Where a positioner's column meets its foot, the tilt drive tries to rock it sideways. Add a stiffener on each of its two narrow sides.

- The column is a welded box, 374 mm wide in the direction of rocking and 663 mm tall, with 6.35 mm walls.
- The foot is a plate, 24 mm thick when faced, that runs 75 mm out beyond each side.
- M8 screws hold the foot along a line 53 mm outside the wall. The two nearest the column's centre line are 26.5 and 28.5 mm to either side of it; their counterbores are 15 mm across, and a straight key must reach them from above.
- Peak tilt torque: 2,500 N·m, either way.
- Welded in place and painted; two columns, so 600 pieces a year.

Rocking puts up to 2,500 / 0.374 = 6.7 kN up or down into each side wall. The screws that hold it stand 53 mm farther out, so the foot plate has to bend between wall and screws. An upright rib across that step stiffens it.

The rib is a tall triangle on the column's centre line. It runs 70 mm out, past the screw line and 5 mm short of the foot's edge, where the weld can go round its end. It rises 224 mm, about a third of the wall.

At 9.53 mm thick it leaves 14 mm to the nearest counterbore, so a key still goes straight down. The points are cut blunt, 8 mm high at the toe and 6 mm wide at the top, since a sharp tip would burn away in welding.

The inner corner is clipped by 12 mm at 45 degrees, because the weld that joins the wall to the foot runs through it. Under a square corner, a fillet with 6 mm legs would hold the rib up to 6 mm off the wall or the foot. The clip reaches 6 mm past each leg, so the rib seats on both.

Mild steel welds to the column without preparation, and the flat outline needs only the laser.

The model, in CadQuery:

```python
"""Column gusset, on the column's +x side.

The origin is on the floor under the column's middle: x is the way the column rocks, z is up, and the foot's top is at z = 130.18.
"""

import cadquery as cq

T10 = 9.53
T16 = 15.88
T25 = 25.4

RAIL_HEIGHT = 88.9
FRAME_TOP = T16 + RAIL_HEIGHT
COLUMN_X = 187
COLUMN_FOOT = FRAME_TOP + T25
WELD_CLIP = 12  # off the inner corner, to clear the weld between wall and foot

gusset = (
    cq.Workplane("XZ", origin=(COLUMN_X, 0, COLUMN_FOOT))
    .polyline([(WELD_CLIP, 0), (70, 0), (70, 8), (6, 224), (0, 224), (0, WELD_CLIP)])
    .close()
    .extrude(T10 / 2, both=True)
)

result = gusset
```
